- Turns a load port key's 90° into bolt travel in a pod door. Datum: key axis; z inward from the door's face; mm.
- Key slot 5.3 x 14, upright when latched; 1.7 N m at most.
- Cover's inner face z 2.5; door skin z 22.2. A fixed tube on the skin, 22.7 outside, reaches out to z 15.5.
- Two PEEK arms slide up and down. Each has two 4 mm pins, 6.8 apart, from z 8.5 to 5.4. Latching moves the pairs' middles from radius 25 to 31, against 40 N each.
- Fixed stops at radius 17, z 14 to 22.2, let a 3 wide lug swing from 135° to 225°, counted from +x.
- A spring nose on +x, z 16 to 22, should hold both ends.
- No grease. 60,000 a year.

Both arms have to be pushed and pulled, so the cam carries two raised spiral lips, 2.4 mm thick, that run between the pins with 0.2 mm a side. Each falls 6 mm in 90°, or 3.8 mm per radian. At a friction of 0.3 the torque is 80 N x (3.8 + 0.3 x 31) mm = 1.05 N m, which leaves room for the spring nose. The arms' pushes oppose each other, so the bearing sees little of them.

A hub runs round the fixed tube with 0.15 to 0.2 mm of play. Two notches in it, 1.4 mm deep and 90° apart, take the nose. The lug meets the stops with at most 1.7 N m / 17 mm = 100 N. A 2.3 mm disc joins all this, 0.2 mm off the cover, and a walled socket guides the key.

Glass-filled PPS is stiff, moulds closely and is unlike the arms' PEEK. Its glass may wear them, so life needs a test.

The part in FreeCAD (millimetres):

```python
"""Cam."""

import math

import FreeCAD as App
import Part
from FreeCAD import Vector

DRAFT = 0.6
DOOR_T = 25
DOOR_WALL = 2.8
SKIN = DOOR_T - DOOR_WALL
KEY_SLOT = (5.3, 14)
THROW = 6
TURN = 90
LIP_R = 31
LIP_T = 2.4
CAM_Z, DISC_T, HUB_R, JOURNAL_R = 2.7, 2.3, 14, 11.5
STOP_R = 17
LUG_W = 3
LUG_ANGLE = 135
ARM_Z = 8.5
NOTCH = 1.4

ORIGIN = Vector(0, 0, 0)
X_AXIS = Vector(1, 0, 0)
Z_AXIS = Vector(0, 0, 1)


def rib(a, b, thick, z0, z1):
    """A drafted wall along X from a to b, with its root at z0."""
    t = (z1 - z0) * math.tan(math.radians(DRAFT))
    y = thick / 2
    # a wedge tapers along Y, so it is stood up onto Z
    wedge = Part.makeWedge(a, z0, -y, -y + t, a + t, b, z1, y, y - t, b - t)
    return wedge.rotated(ORIGIN, X_AXIS, 90)


def rooted(part, z, r=1):
    """A rib or boss, centred on Z, with a fillet round its root at height z."""
    box = part.BoundBox
    x, y = box.XMax + 2 * r, box.YMax + 2 * r
    foot = Part.makeBox(2 * x, 2 * y, 1, Vector(-x, -y, z - 1))
    body = part.fuse(foot).removeSplitter()
    root = []
    for e in body.Edges:
        c = e.CenterOfMass
        if abs(c.z - z) < 0.01 and abs(c.x) < x - r and abs(c.y) < y - r:
            root.append(e)
    return body.makeFillet(r, root).cut(foot)


def spiral(grow):
    """Points of the cam's lip: its radius falls by the throw over the turn."""
    points = []
    for a in range(-15, 106, 15):
        r = LIP_R + grow - THROW * (90 - a) / TURN
        points.append(Vector(r * math.cos(math.radians(a)), r * math.sin(math.radians(a)), 0))
    return points


def spline(points):
    """An edge through the points."""
    curve = Part.BSplineCurve()
    curve.interpolate(points)
    return curve.toShape()


def make_cam():
    """Drawn latched, with the key slot upright."""
    disc = CAM_Z + DISC_T

    edge = spiral(LIP_T / 2)
    outline = []
    for s in (1, -1):
        outline.append(spline([q * s for q in edge]))
        outline.append(Part.makeLine(edge[-1] * s, edge[0] * -s))
    plate = Part.Face(Part.Wire(outline)).extrude(Vector(0, 0, DISC_T))
    plate.translate(Vector(0, 0, CAM_Z))

    outer, inner = spiral(LIP_T / 2), spiral(-LIP_T / 2)
    outline = [
        spline(outer),
        Part.makeLine(outer[-1], inner[-1]),
        spline(inner),
        Part.makeLine(inner[0], outer[0]),
    ]
    lip = Part.Face(Part.Wire(outline)).extrude(Vector(0, 0, ARM_Z - disc - 0.5))
    lip.translate(Vector(0, 0, disc))
    cam = plate.fuse([lip, lip.rotated(ORIGIN, Z_AXIS, 180)]).removeSplitter()

    hub_h = SKIN - 0.2 - disc
    hub = Part.makeCone(HUB_R + 0.2, HUB_R, hub_h, Vector(0, 0, disc))
    hub = hub.cut(Part.makeCone(JOURNAL_R - 0.2, JOURNAL_R, hub_h, Vector(0, 0, disc)))
    cam = cam.fuse(rooted(hub, disc)).removeSplitter()

    lug = rib(HUB_R - 1, STOP_R + 2, LUG_W + 0.25, disc, 20)
    cam = cam.fuse(lug.rotated(ORIGIN, Z_AXIS, LUG_ANGLE)).removeSplitter()

    # detent notches at both ends of the turn
    r = HUB_R - NOTCH
    corners = [Vector(r, 0, 15), Vector(r + 2, -3.8, 15), Vector(r + 2, 3.8, 15)]
    notch = Part.Face(Part.makePolygon(corners + corners[:1])).extrude(Vector(0, 0, SKIN - 15))
    for angle in (-TURN, 0):
        cam = cam.cut(notch.rotated(ORIGIN, Z_AXIS, angle))

    w, h = KEY_SLOT
    boss = rib(-w / 2 - 2.1, w / 2 + 2.1, h + 4.2, disc, 14)
    cam = cam.fuse(rooted(boss, disc)).removeSplitter()
    cam = cam.cut(rib(-w / 2 - 0.1, w / 2 + 0.1, h + 0.2, CAM_Z, 14))
    return cam.removeSplitter()


result = make_cam()
Part.show(result)
```
